We need a lid for the long cast arm of a robot, 100 a year. It hides a belt and cables, keeps fingers and dust out, and must lift straight off for service.

Datum: the shoulder axis; x across, y toward the elbow, z up from the casting's rim. The rim runs from y = -268 to 406 and is 216 mm wide at y = -80, with bowed sides and ends. Above it the casting's wall stands 4.6 mm in. M4 standoffs end at z = 76, at (±74, 251), (±83, 70) and (±88, -142). More M4 threads lie in the casting's flanks at z = 12, y = 94 and 226.

Inside, the belt drive reaches z = 69 and loose cables 80. Between y = -60 and -160 a motor cable on the centreline reaches 95. A motor on a 90 mm square stool stands at y = -208 and rises through the lid; keep everything beyond y = -157 open above z = 46. The motor's plug stands above the lid on the centreline and reaches y = -154.5. A steel shield on the drive, at y = -158, closes the lid's open end up to z = 109. Stay below z = 125.

At this size and 100 a year, vacuum forming suits: one raised tool, and an open shape that draws off it. It is ABS, formed from 4.5 mm sheet and designed at 3 mm. The flanks lean in by about 2.6° for release.

The crown is at z = 91. That clears the loose cables but not the motor cable at 95, so a hump along the middle rises to 113 toward the motor instead of the whole lid growing taller. A field dished by 4 mm breaks up the flat top round it.

Six scallops drop to the standoffs, so the 3 mm wall rests on them and the screw heads sit below the crown. They open outward, which lets the sheet leave the tool. Four more 5 mm holes in the flanks hold the long edges. The motor's opening is routed afterwards, and the holes are drilled in a jig.

A notch across the hump lets the lid lift past the motor's plug. It must also keep fingers out: the belt's upper edge, at z = 65.5, runs 47.5 mm below the hump's top. An edge at y = -148 would leave a 10 mm slot to the shield, where ISO 13857 asks for 80. The edge is therefore at y = -151. The slot is 7 mm, which needs only 20 mm, and the plug still passes with 3.5 mm to spare.

CAD program (build123d, mm):

```python
"""Upper arm cover. X and Y are the brief's; Z = 0 lies 77 below the casting's rim."""

import functools
import math
from dataclasses import dataclass, replace
from build123d import *

UPPER_ARM = 335             # shoulder to elbow
COVER_WALL = 3
FLIP = Rot(180, 0, 0)


@dataclass(frozen=True)
class Holes:
    """A pattern of like holes. Each place has its Z out of the face."""
    places: list
    d: float
    depth: float
    kind: str = "drill"     # drill, ream, tap
    blind: bool = False
    recess: tuple = ()      # counterbore: diameter, depth
    sunk: float = 0         # countersink diameter
    pitch: float = 0

    @property
    def drilled(self):
        return self.depth + (3 * self.pitch if self.blind else 0)

    def from_behind(self):
        return replace(self, places=[p * Pos(0, 0, -self.depth) * FLIP for p in self.places], recess=())


def spots(points, z, down=False):
    return [Pos(x, y, z) * (FLIP if down else Location()) for x, y in points]


def facing(point, way):
    return Location(Plane(origin=point, z_dir=way))


ARM_ENDS, ARM_HALF, ARM_WIDEST, ARM_SIDE_R = (-268, 406), 108, -80, 3100
ARM_END_R, ARM_CORNERS = (250, 280), (14, 58)
ARM_COVER = [(0, 77.5), (2.4, 131), (4, 143), (8, 154), (15, 162), (25, 167), (34, 168)]   # inset and height of its shoulder
DISH_END, DISH_HALF, DISH_DEPTH = 86, 62, 4
HUMP_END, HUMP_HALF, HUMP_TOP = -36, 57, 190
CUT_Y, CUT_Z, CUT_NOTCH = -157, 123, (54, -151)     # cut-out for the elbow drive, with a notch across the hump for the motor's plug: its half width, and y of its edge, which keeps fingers out within 8 of the shield at -158
DRIVE_Y = -208
BOSS_TOP = 108
COVER_POSTS = [(way * c, s, way * wall) for c, s, wall in ((74, 251, 75), (83, 70, 90), (88, -142, 95)) for way in (-1, 1)]       # x and y of each standoff; the third number is not used for this lid
COVER_SCREWS = [post[:2] for post in COVER_POSTS]
SIDE_SCREWS, SIDE_SCREW_Z, STANDOFF, DIMPLE_D = (226, 94), 89, 45, 12


def side_screw_places():
    """On the cover's flanks, square to them."""
    (d0, z0), (d1, z1) = ARM_COVER[:2]
    lean, places = math.atan2(d1 - d0, z1 - z0), []
    for s in SIDE_SCREWS:
        r = ARM_SIDE_R - d0 - (SIDE_SCREW_Z - z0) * math.tan(lean)
        turn = math.asin((s - ARM_WIDEST) / r)
        for way in (-1, 1):
            places.append(facing((way * (ARM_HALF - ARM_SIDE_R + r * math.cos(turn)), s, SIDE_SCREW_Z), (way * math.cos(turn), math.sin(turn), math.tan(lean))))
    return places


def slots(points, length, width, angle=0):
    with BuildSketch() as s:
        with Locations(*points):
            SlotCenterToCenter(length, width, rotation=angle)
    return s.sketch


def bar(a, b, width):
    return slots([((a[0] + b[0]) / 2, (a[1] + b[1]) / 2)], math.dist(a, b), width, math.degrees(math.atan2(b[1] - a[1], b[0] - a[0])))


def outline(*corners):
    """A polygon; a third number rounds that corner."""
    with BuildSketch() as s:
        with BuildLine():
            Polyline(*[c[:2] for c in corners], close=True)
        make_face()
        for c in corners:
            if len(c) > 2 and c[2]:
                fillet(s.vertices().sort_by_distance((c[0], c[1], 0))[0], c[2])
    face = s.sketch.face()
    return Sketch([face if face.normal_at().Z > 0 else -face])


def prism(sketch, z0, z1, draft=0, plane=Plane.XY, edge=0):
    """The sketch from z0 to z1. With draft it narrows toward z1; edge rounds that end."""
    with BuildPart() as p:
        for face in sketch.faces():
            face = face if (face.normal_at().Z > 0) == (z1 > z0) else -face
            extrude(plane.offset(z0) * face, amount=abs(z1 - z0), taper=draft)
        if edge:
            fillet([e for e in p.edges() if abs(plane.to_local_coords(e.center()).Z - z1) < 0.01], edge)
    return p.part


def turned(corners):
    """A solid of revolution about Z from corners (radius, z)."""
    with BuildPart() as p:
        revolve(Plane.XZ * outline(*corners), Axis.Z)
    return p.part


def lofted(sections, ruled=False):
    with BuildPart() as p:
        loft(list(sections), ruled=ruled)
    return p.part


def cut(*tools):
    for tool in tools:
        add(tool, mode=Mode.SUBTRACT)


def drill(*patterns):
    """Threads stand at their major diameter; a blind one has its core drilled three pitches deeper."""
    for h in patterns:
        r, core = h.d / 2, (h.d - h.pitch) / 2 if h.kind == "tap" else h.d / 2 - 0.1
        mouth = [(h.recess[0] / 2, 1), (h.recess[0] / 2, -h.recess[1]), (r, -h.recess[1])] if h.recess else [(h.sunk / 2, 0), (r, r - h.sunk / 2)] if h.sunk else [(r, 1)]
        floor = [(r, -h.depth), (core, -h.depth), (core, -h.drilled)] if h.blind else [(r, -h.depth - 0.01)]
        tool = turned([(0, mouth[0][1]), *mouth, *floor, (0, floor[-1][1])])
        add([place * tool for place in h.places], mode=Mode.SUBTRACT)


def moved_in(profile, wall):
    """A profile of (inset, height) points, moved inward by the wall."""
    out = []
    for k, (d, z) in enumerate(profile):
        (d0, z0), (d1, z1) = profile[max(k - 1, 0)], profile[min(k + 1, len(profile) - 1)]
        way = math.atan2(z1 - z0, d1 - d0) if 0 < k < len(profile) - 1 else (math.pi / 2 if k == 0 else 0)
        out.append((d + wall * math.sin(way), z - wall * math.cos(way)))
    return out


@functools.cache
def arm_outline(inset=0):
    low, high = ARM_ENDS[0] + ARM_END_R[0], ARM_ENDS[1] - ARM_END_R[1]
    with BuildSketch() as s:
        with BuildLine():
            a = CenterArc((0, low), ARM_END_R[0] - inset, 225, 90)
            b = CenterArc((0, high), ARM_END_R[1] - inset, 45, 90)
            Line(a @ 1, b @ 0)
            Line(b @ 1, a @ 0)
        make_face()
        for way in (1, -1):
            with Locations(Pos(way * (ARM_HALF - ARM_SIDE_R), ARM_WIDEST) * Rot(0, 0, 90)):
                Circle(ARM_SIDE_R - inset, mode=Mode.INTERSECT)
        fillet([v for v in s.vertices() if v.Y < 0], ARM_CORNERS[0] - min(inset, 8))
        fillet([v for v in s.vertices() if v.Y > UPPER_ARM], ARM_CORNERS[1] - inset)
    return s.sketch


def tongue(end, half, z):
    """A field on the arm cover: round toward the elbow, running out toward the drive."""
    return Pos(0, 0, z) * outline((-half, DRIVE_Y, 12), (half, DRIVE_Y, 12), (half, end, half - 4), (-half, end, half - 4))


DIMPLE_FLOOR = BOSS_TOP + STANDOFF + COVER_WALL


@functools.cache
def arm_cover_body(wall=0):
    """The cover's outer form, or with its wall the form that it is drawn over."""
    rows = moved_in(ARM_COVER, wall)
    top, floor = ARM_COVER[-1][1] - wall, ARM_COVER[-1][1] - DISH_DEPTH - wall
    hump = moved_in([(0, floor + wall - 3), (3, HUMP_TOP - 13), (6, HUMP_TOP - 6), (11, HUMP_TOP - 1.5), (17, HUMP_TOP)], wall)
    with BuildPart() as p:
        for part in (rows[:2], rows[1:]):
            add(lofted(Pos(0, 0, z) * arm_outline(d) for d, z in part))
        cut(lofted(tongue(DISH_END + out + wall / 3, DISH_HALF + out + wall / 3, z) for out, z in ((-6, floor), (1.5, top + 1))))
        add(lofted(tongue(HUMP_END - 0.9 * (z - floor) - d + 0.35 * wall, HUMP_HALF - 3 - d, z) for d, z in hump))
        add([prism(bar((x, y), (x + math.copysign(25, x), y), DIMPLE_D + 3 + 2 * wall), DIMPLE_FLOOR + 15, DIMPLE_FLOOR - wall, 8) for x, y in COVER_SCREWS], mode=Mode.SUBTRACT)
        if not wall:
            fillet(p.edges(Select.NEW), COVER_WALL)
    return p.part


def cover_cut_out():
    half, end = CUT_NOTCH
    return outline((-150, -300), (150, -300), (150, CUT_Y), (half + 8, CUT_Y, 8), (half, end, 8), (-half, end, 8), (-half - 8, CUT_Y, 8), (-150, CUT_Y))


COVER_HOLES = {"top": Holes(spots(COVER_SCREWS, DIMPLE_FLOOR), 5, COVER_WALL + 0.5), "sides": Holes(side_screw_places(), 5, COVER_WALL + 0.5)}

with BuildPart() as p:
    add(arm_cover_body())
    cut(arm_cover_body(COVER_WALL), prism(cover_cut_out(), CUT_Z, HUMP_TOP + 5))
    drill(*COVER_HOLES.values())

result = p.part
```
